This part carries the elbow motor of a robot arm and lets a fitter tension its toothed belt by ±1.5 mm. From the shaft's centre, with x along the belt, the arm has M4 threads at (20, 41), (-22, 41) and (-8, -41) mm, in a flat face round an opening 66 long and 62 wide in which the motor hangs. The motor has a 60 mm square flange, a pilot 50 across and 2.5 high, and four 4.5 mm holes on a 70 mm circle, with screws put in from behind. The belt runs toward -x over pulleys 42 mm across their rims, starting 13 mm above the face, and pulls the shaft with up to 200 N. The arm takes 4,000 a year.

The motor is screwed on from behind, so this plate must hold the threads: four M4 in 4 mm of S235, one diameter of steel. Aluminium would want more thickness for the same thread.

Three slots, 4.5 wide and 3 between centres, lie along the belt and give the ±1.5 mm. Their screws stand 41 to the side, where the heads clear the pulley's rim by 16 mm and stay in reach of a key while the belt is on.

Friction holds the setting. Three M4 at about 3 kN each and a coefficient of 0.15 resist 1.3 kN, against a pull of 200 N.

The hole for the pilot is 50.4. The belt sets the shaft's place, so a close fit would bring nothing. The outline follows the screws and leaves at least 5 mm beside the big hole. It is flat, so a laser cuts it without a tool; it is then tapped and zinc plated.

The model, in CadQuery:

```python
"""J3 motor plate."""

from math import acos, atan2, cos, hypot, pi, sin
import cadquery as cq

PILOT_D = 50
BOLT_COUNT = 4
BOLT_CIRCLE = 70
BOLT_TURN = 0.5  # the first one stands at this share of a division
J3_PLATE = 4
J3_PLATE_SCREWS = [(20, 41), (-22, 41), (-8, -41)]
SLOT = 3
CLEARANCE = {3: 3.4, 4: 4.5, 5: 5.5, 6: 6.6, 10: 11}


def corners(circles):
    """Start, middle and end of each arc of an outline."""
    normals = []
    for (u0, v0, r0), (u1, v1, r1) in zip(circles, circles[1:] + circles[:1]):
        normals.append(atan2(v1 - v0, u1 - u0) - acos((r0 - r1) / hypot(u1 - u0, v1 - v0)))
    arcs = []
    for (u, v, r), a, b in zip(circles, normals[-1:] + normals, normals):
        sweep_angle = (b - a) % (2 * pi)
        arcs.append([(u + r * cos(t), v + r * sin(t)) for t in (a, a + sweep_angle / 2, a + sweep_angle)])
    return arcs


def outline(circles):
    arcs = corners(circles)
    wire = cq.Workplane("XY").moveTo(*arcs[-1][2])
    for start, middle, end in arcs:
        wire = wire.lineTo(*start).threePointArc(middle, end)
    return wire.close()


J3_PLATE_OUTLINE = [(25, -25, 6), (22, 41, 7), (-25, 41, 7), (-26, -26, 6), (-10, -41, 7), (-4, -41, 7)]
thickness = J3_PLATE

sheet = outline(J3_PLATE_OUTLINE).extrude(thickness)
pilot = cq.Workplane("XY").circle((PILOT_D + 0.4) / 2).extrude(thickness)
bolts = (
    cq.Workplane("XY")
    .polarArray(BOLT_CIRCLE / 2, 360 * BOLT_TURN / BOLT_COUNT, 360, BOLT_COUNT)
    .circle(4 / 2)
    .extrude(thickness)
)
slots = (
    cq.Workplane("XY")
    .pushPoints(J3_PLATE_SCREWS)
    .slot2D(SLOT + CLEARANCE[4], CLEARANCE[4])
    .extrude(thickness)
)

result = sheet.cut(pilot).cut(bolts).cut(slots)
```
